- Closes the back of a robot's drive housing over a servo, and comes off whenever the servo is serviced.
- Datum: centre of the housing's rim face, z away from the housing, y up.
- Rim outline 144.2 × 203.2 mm, corner radius 66.6.
- M4 threads at (±66.6, ±25) and (0, ±96.1). Screws are tightened to 2 N m and need a straight key from behind.
- Metal sleeves Ø6.5 × 4.6 mm, pressed in at the screws, take the clamping force. Each has a further flange Ø9 × 0.9 mm under the screw's head, which holds the cover down.
- A 2 mm rubber gasket lies on the rim, inside the screws, to be squeezed by a fifth.
- Inside: servo 60 mm square on the centre line, to z 142; its cables rise to y 78.
- Carries only its own weight and knocks in handling. Dry room, wiped.
- 360 a year (three a robot).

At 360 a year, with a double-curved outside and six recessed screws, the cover is injection-moulded in PC-ABS, coloured through so that it needs no paint.

The wall is 3 mm with 1° of draft on the main body. From the rim it narrows to 122 × 172 mm, which still leaves 83 mm inside above the centre line for cables that rise to 78. It is 185 mm long, 40 mm clear of the servo's end.

Each screw sits at the bottom of a vee recess that runs out through the side, so a straight key gets in from behind. Inside, the vees' humps follow at wall thickness and blend into the wall, which keeps the section even.

An M4 screw at 2 N m pulls with about 2,500 N, under which plastic would creep. The flange is therefore 4.6 mm thick, the sleeve's own length, with Ø6.45 holes that grip the sleeves. A step 1.6 mm deep squeezes the gasket by 20%, behind a 1.2 mm outer lip.

The model, in FreeCAD:

```python
"""Pod cover. The brief's datum, the centre of the housing's rim face, lies here at z = 162; y is up."""

import FreeCAD as App
import Part
from FreeCAD import Vector
from math import radians, sqrt, tan

POD_W, POD_H, POD_CORNER = 147, 206, 68
HOUSING_PARTING = 83
HOUSING_RIM = 162
HOUSING_DRAFT = 1
RIM_INSET = (HOUSING_RIM - HOUSING_PARTING) * tan(radians(HOUSING_DRAFT))
COVER_SCREW_IN, COVER_SCREW_RISE = 5.5, 25
COVER_WAIST, COVER_BELLY, COVER_END = 248, 205, 347
COVER_W, COVER_H, COVER_CORNER, COVER_ROUND = 122, 172, 52, 38
BELLY_W, BELLY_H, BELLY_CORNER = 138, 193, 62
COVER_WALL, COVER_FLANGE, COVER_LIP, COVER_DRAFT = 3, 4.6, 1.2, 1
VEE_ROOT, VEE_DRAFT = 4.8, 0.6  # the vees run out far enough for a straight key
VEE_END, VEE_FILLET = COVER_WAIST + 20, COVER_WALL / 2  # inside, their humps blend into the wall
GASKET_ROOM = 1.6
COVER_SEAT_W = 9
LIMITER_HOLE = 6.45
COVER_SCREWS = [  # x, y and the way out of the wall
    *[(side * (POD_W / 2 - RIM_INSET - COVER_SCREW_IN), rise, 90 - 90 * side) for side in (-1, 1) for rise in (-COVER_SCREW_RISE, COVER_SCREW_RISE)],
    *[(0, side * (POD_H / 2 - RIM_INSET - COVER_SCREW_IN), 90 * side) for side in (-1, 1)],
]


def pod_section(z, inset=0, width=POD_W, height=POD_H, corner=POD_CORNER):
    x, y, r = width / 2 - inset, height / 2 - inset, corner - inset
    cx, cy, k = x - r, y - r, r * sqrt(0.5)
    return Part.Wire([
        Part.makeLine(Vector(x, -cy, z), Vector(x, cy, z)),
        Part.Arc(Vector(x, cy, z), Vector(cx + k, cy + k, z), Vector(cx, y, z)).toShape(),
        Part.makeLine(Vector(cx, y, z), Vector(-cx, y, z)),
        Part.Arc(Vector(-cx, y, z), Vector(-cx - k, cy + k, z), Vector(-x, cy, z)).toShape(),
        Part.makeLine(Vector(-x, cy, z), Vector(-x, -cy, z)),
        Part.Arc(Vector(-x, -cy, z), Vector(-cx - k, -cy - k, z), Vector(-cx, -y, z)).toShape(),
        Part.makeLine(Vector(-cx, -y, z), Vector(cx, -y, z)),
        Part.Arc(Vector(cx, -y, z), Vector(cx + k, -cy - k, z), Vector(x, -cy, z)).toShape(),
    ])


def at_screws(shape, z):
    """Copies of the shape at the cover's screws, turned the way out of the wall."""
    return [
        shape.transformed(App.Placement(Vector(x, y, z), App.Rotation(Vector(0, 0, 1), way)).toMatrix())
        for x, y, way in COVER_SCREWS
    ]


def cover_body(inset=0):
    """The skin of the pod cover, or the room that lies this far inside it."""
    waist = pod_section(COVER_WAIST, inset, COVER_W, COVER_H, COVER_CORNER)
    top = COVER_END - inset
    end = pod_section(top, inset + (top - COVER_WAIST) * tan(radians(COVER_DRAFT)), COVER_W, COVER_H, COVER_CORNER)
    rim = pod_section(HOUSING_RIM, RIM_INSET + inset)
    belly = pod_section(COVER_BELLY, inset, BELLY_W, BELLY_H, BELLY_CORNER)
    body = Part.makeLoft([rim, belly, waist], True, False, False, 8)
    body = body.fuse(Part.makeLoft([waist, end], True, True)).removeSplitter()
    return body.makeFillet(COVER_ROUND - inset, [e for e in body.Edges if e.BoundBox.ZMin > top - 0.01])


def screw_vees(z, grow=0):
    """The vee recesses that lead to the cover's screws."""
    root, reach = VEE_ROOT + grow, 22
    height = VEE_END - z
    flank = reach - root * sqrt(0.5)  # along x and y, from the round root to the open end
    sections = []
    for h, r in ((0, root), (height, root + height * tan(radians(VEE_DRAFT)))):
        k = r * sqrt(0.5)
        arc = Part.Arc(Vector(-k, k, h), Vector(-r, 0, h), Vector(-k, -k, h)).toShape()
        sides = Part.makePolygon([
            Vector(-k, -k, h),
            Vector(flank - k, -flank - k, h),
            Vector(flank - k, flank + k, h),
            Vector(-k, k, h),
        ])
        sections.append(Part.Wire([arc] + sides.Edges))
    return at_screws(Part.makeLoft(sections, True, True), z)


def screw_seats(z):
    """The lands by which the cover bears on the housing at its screws, outside the gasket."""
    sections = []
    for h in (0, GASKET_ROOM):
        r = COVER_SEAT_W / 2 + h * tan(radians(COVER_DRAFT))
        sections.append(Part.Wire([
            Part.Arc(Vector(0, r, h), Vector(-r, 0, h), Vector(0, -r, h)).toShape(),
            Part.makeLine(Vector(0, -r, h), Vector(COVER_SCREW_IN, -r, h)),
            Part.Arc(Vector(COVER_SCREW_IN, -r, h), Vector(COVER_SCREW_IN + r, 0, h), Vector(COVER_SCREW_IN, r, h)).toShape(),
            Part.makeLine(Vector(COVER_SCREW_IN, r, h), Vector(0, r, h)),
        ]))
    return at_screws(Part.makeLoft(sections, True, True), z)


def cover_skin():
    floor = HOUSING_RIM + COVER_FLANGE
    return cover_body().cut(screw_vees(floor))


def cover_room():
    """What the mould's core leaves free: the inside, the gasket's step and the holes for the screws' sleeves."""
    body = cover_body(COVER_WALL)
    vees = screw_vees(HOUSING_RIM, COVER_WALL)
    room = body.cut(vees)
    # the vees meet the wall along the edges that neither of them had before
    old = Part.makeCompound(body.Edges + [e for vee in vees for e in vee.Edges])
    seams = [
        e for e in room.Edges
        if old.distToShape(Part.Vertex(e.valueAt((e.FirstParameter + e.LastParameter) / 2)))[0] > 0.001
    ]
    room = room.makeFillet(VEE_FILLET, seams)
    step = Part.Face(pod_section(HOUSING_RIM, RIM_INSET + COVER_LIP)).extrude(Vector(0, 0, GASKET_ROOM))
    room = room.fuse(step).removeSplitter()
    room = room.cut(screw_seats(HOUSING_RIM))
    holes = [Part.makeCylinder(LIMITER_HOLE / 2, COVER_FLANGE, Vector(x, y, HOUSING_RIM)) for x, y, _ in COVER_SCREWS]
    return room.multiFuse(holes).removeSplitter()


result = cover_skin().cut(cover_room()).removeSplitter()
Part.show(result)
```
